Body of a 1.3 kg tracked school robot; 1,000 a year. Datum: the deck's top, on its centre line, midway between motor outputs and idler axles; -y forward, floor at z = -44.5.
- Gearmotors: faces at x = ±33.5, outputs at y = -45, z = -21.5; 7 mm boss, shaft 15 mm long, four M3 on 18 x 18; 0.9 N m stalled. Once one is in, the other cannot shift 15 mm sideways.
- M4 idler axles: y = 45, z = -21.5, adjustable 1.5 mm each way.
- M2.5 pillars: (±29, 53.5), (±29, -32.5), (±12, -12.5), (0, 69.5).
- Lift: M3 at (±15.5, -67), (±15.5, -53); M2 at (-8.5, -64), (-1.5, -55); 5 mm bushes at (±13, -74.3) within 0.05, whose rods hang to z = -33.5 and need shielding in front.
- Sockets: 6.5 mm holes at (±26.5, 66), 8.2 mm at (11, 69).
- Sides: M3 pillars at y = ±13, z = -28.5; M2 light-bar screws at y = ±66.5, z = -9.5.
- Cables pass deck and sides.
- Tracks start at x = ±44.

Nearly every interface lies on a deck or on two upright walls, so one folded sheet can carry them all. I use 2 mm 5052-H32, laser cut and bent at 2 mm radius, which suits 1,000 a year without tooling.

The walls' inner faces are the motor faces. Each motor slot runs down through the wall's lower edge, so the boss and shaft slide up from below; a closed hole could not take the second motor. In a stall the torque puts only 0.9 / (4 x 0.0127) = 18 N on each of the four M3 screws, 12.7 mm from the axis.

The idler slots are 4.2 mm wide with 3 mm between end centres. The track-plate pillars get 4.2 mm holes for clinch nuts, since 2 mm of aluminium holds little thread.

Two nose facets fold down in front of the rods to z = -34.5, 1 mm below their lower ends. The rods stand ahead of the tracks, so with an edge 6 mm higher an obstacle 11 to 16 mm high would pass under the facets and strike them. The price is that the nose touches a ramp steeper than about 15° before the tracks do. The facets have no openings: an eye cut in each for looks would bare about 8 mm of the rod behind it, within reach of a child's fingertip. The bush holes are left out of the laser cutting, then drilled and reamed on a mill in one clamping after folding to hold their 0.05 mm; a reamer alone would follow the hole it finds. The pillar holes at x = ±29 and the antenna holes at x = ±26.5 start only 1.2 and 1.8 mm from the side bends, where two sheet thicknesses, 4 mm, are usual, and folding would pull them out of round. So they are laser cut 1 mm undersize and drilled to 2.7 and 6.5 mm after folding, in the same clamping as the bush holes. Rounded openings in the deck and slots in the walls pass the cables.

The part in build123d (millimetres):

```python
"""Chassis. Deck, two sides and two nose facets from one blank; the origin lies on the deck."""

import math
from build123d import *

SHEET = 2
BEND_R = 2
FOLD = SHEET + BEND_R
CLEAR = {2: 2.2, 2.5: 2.7, 3: 3.4, 4: 4.5}  # clearance holes
CLINCH_HOLE = 4.2
LINK_PITCH = 10
TEETH = 12
RUN_LINKS = 10
GROUSER_H = 4.3
LINK_R = LINK_PITCH / 2 / math.tan(math.pi / TEETH)
AXLE_Y = (RUN_LINKS - 1) * LINK_PITCH / 2
AXLE_Z = LINK_R + GROUSER_H
DECK_Z = 44.5
HULL_X = 35.5
HULL_FRONT, HULL_REAR, HULL_BOTTOM = -70.5, 76, 9
NOSE_Y, NOSE_ANGLE = -91.5, 25
FACET_FROM, FACET_TO = 2.8, 37
FACET = [(FACET_FROM, 20), (12.5, 10), (FACET_TO, 10)]  # along the facet, height; the lower edge lies 1 below the lift's rods
CABLE_WAYS, CABLE_WAY = [(0, 12), (0, 43)], (26, 14, 4)  # length, width, corner
PLATE_HOLE_Y, PLATE_HOLE_Z = 13, 16
IDLER_SLOT = 3  # track tension
ANTENNA_X = 26.5
ANTENNA_Y = 66
SMA_HOLE = 6.5  # near the side bends: laser cut at 5.5, drilled to size after folding
BAR_Z = 35
BAR_HOLE_Y = 66.5
BAR_LEAD_Y = 14
BAR_LEAD_DROP = 1.5
BAR_LEAD_SLOT = (12, 6)
MOTOR_HOLES = 18
MOTOR_BOSS_D = 7
TRAY_HOLES = [(-12, -12.5), (12, -12.5), (0, 69.5)]
CHARGE_AT, CHARGE_D = (11, 69), 8  # 4.0 x 1.7 socket: the 12.6 V charger's plug doesn't fit the computer's 5 V jack
CARRIER_HOLES = [(-29, 53.5), (29, 53.5), (29, -32.5), (-29, -32.5)]  # near the side bends: laser cut at 1.7, drilled to size after folding
LIFT_PILLARS = [(x, y) for x in (-15.5, 15.5) for y in (12, 26)]
RODS = [(-13, 4.7), (13, 4.7)]
BUSH_D = 5
SCREW_X = -5
SCREW_Y = 14
LIFT_MOTOR_HOLES = [(-3.5, 1), (3.5, 10)]
COLUMN_Y = -81
LIFT_Y = COLUMN_Y + SHEET
CUT = Mode.SUBTRACT


def outline(points, plane=Plane.XY):
    """A closed outline; a third number rounds that corner."""
    with BuildSketch() as sketch:
        with BuildLine():
            Polyline(*[p[:2] for p in points], close=True)
        make_face()
        for x, y, radius in (p for p in points if len(p) == 3):
            fillet(sketch.vertices().sort_by_distance((x, y, 0))[0], radius)
    face = sketch.sketch.face()
    return plane * (face if face.normal_at().Z > 0 else -face)


def bend(centre, first, second):
    """The section of a square bend about centre, between two directions; it is extruded along first x second."""
    with BuildSketch() as sketch:
        Circle(FOLD)
        Circle(BEND_R, mode=CUT)
        Rectangle(FOLD, FOLD, align=Align.MIN, mode=Mode.INTERSECT)
    return Plane(centre, first, Vector(first).cross(Vector(second))) * sketch.sketch


def polar(radius, angle):
    return radius * math.cos(math.radians(angle)), radius * math.sin(math.radians(angle))


def row(count, pitch):
    return [(k - (count - 1) / 2) * pitch for k in range(count)]


def grid(width, height):
    return [(x, y) for x in row(2, width) for y in row(2, height)]


along = Vector(*polar(1, NOSE_ANGLE))
out = Vector(*polar(1, NOSE_ANGLE - 90))
facet = Plane((0, NOSE_Y, -DECK_Z), along, out)
side = Plane((HULL_X, 0, -DECK_Z), (0, 1, 0), (1, 0, 0))
flat_x, flange_top = HULL_X - FOLD, DECK_Z - FOLD
inner, outer = (Vector(0, NOSE_Y) + along * s - out * FOLD for s in (FACET_FROM, FACET_TO))
with BuildPart() as chassis:
    with BuildSketch():
        add(outline([(0, inner.Y + 1.5), (inner.X, inner.Y + 1.5), (inner.X, inner.Y), (outer.X, outer.Y), (flat_x, HULL_FRONT), (flat_x, HULL_REAR), (0, HULL_REAR)]))
        with Locations((flat_x - 0.6, HULL_FRONT - 0.85)):
            Circle(0.9, mode=CUT)  # corner relief
    extrude(amount=-SHEET)
    extrude(bend((flat_x, HULL_FRONT, -FOLD), (0, 0, 1), (1, 0, 0)), HULL_REAR - HULL_FRONT)
    extrude(bend(inner - Vector(0, 0, FOLD), (0, 0, 1), out), FACET_TO - FACET_FROM)
    with BuildSketch(facet):
        add(outline([(FACET_FROM, flange_top), *[(*p, 3) for p in FACET], (FACET_TO, flange_top)]))
    extrude(amount=-SHEET)
    with BuildSketch(side):
        add(outline([(HULL_FRONT, flange_top), (HULL_FRONT, HULL_BOTTOM + 8, 3), (HULL_FRONT + 8, HULL_BOTTOM, 3),
                     (HULL_REAR - 8, HULL_BOTTOM, 3), (HULL_REAR, HULL_BOTTOM + 8, 3), (HULL_REAR, flange_top)]))
        with Locations((-AXLE_Y, AXLE_Z - 10)):  # the gearmotor's boss slides up this slot
            SlotCenterToCenter(20, MOTOR_BOSS_D + 0.3, rotation=90, mode=CUT)
        with Locations((-AXLE_Y, AXLE_Z)), Locations(*grid(MOTOR_HOLES, MOTOR_HOLES)):
            Circle(CLEAR[3] / 2, mode=CUT)
        with Locations((AXLE_Y, AXLE_Z)):
            SlotCenterToCenter(IDLER_SLOT, 4.2, mode=CUT)
        with Locations((-PLATE_HOLE_Y, PLATE_HOLE_Z), (PLATE_HOLE_Y, PLATE_HOLE_Z)):
            Circle(CLINCH_HOLE / 2, mode=CUT)
        with Locations((-BAR_HOLE_Y, BAR_Z), (BAR_HOLE_Y, BAR_Z)):
            Circle(2 / 2, mode=CUT)
        with Locations((-BAR_LEAD_Y, BAR_Z - BAR_LEAD_DROP), (BAR_LEAD_Y, BAR_Z - BAR_LEAD_DROP)):
            SlotOverall(*BAR_LEAD_SLOT, mode=CUT)
    extrude(amount=-SHEET)
    mirror(about=Plane.YZ)
    with BuildSketch():
        with Locations(*CABLE_WAYS):
            RectangleRounded(*CABLE_WAY)
        with Locations(*CARRIER_HOLES, *TRAY_HOLES):
            Circle(CLEAR[2.5] / 2)
        with Locations(CHARGE_AT):
            Circle(CHARGE_D / 2 + 0.1)
        with Locations((0, LIFT_Y)):
            with Locations(*LIFT_PILLARS):
                Circle(CLEAR[3] / 2)
            with Locations(*RODS):
                Circle(BUSH_D / 2)
            with Locations((SCREW_X, SCREW_Y)), Locations(*LIFT_MOTOR_HOLES):
                Circle(CLEAR[2] / 2)
        with Locations((-ANTENNA_X, ANTENNA_Y), (ANTENNA_X, ANTENNA_Y)):
            Circle(SMA_HOLE / 2)
    extrude(amount=-SHEET, mode=CUT)

result = chassis.part
```
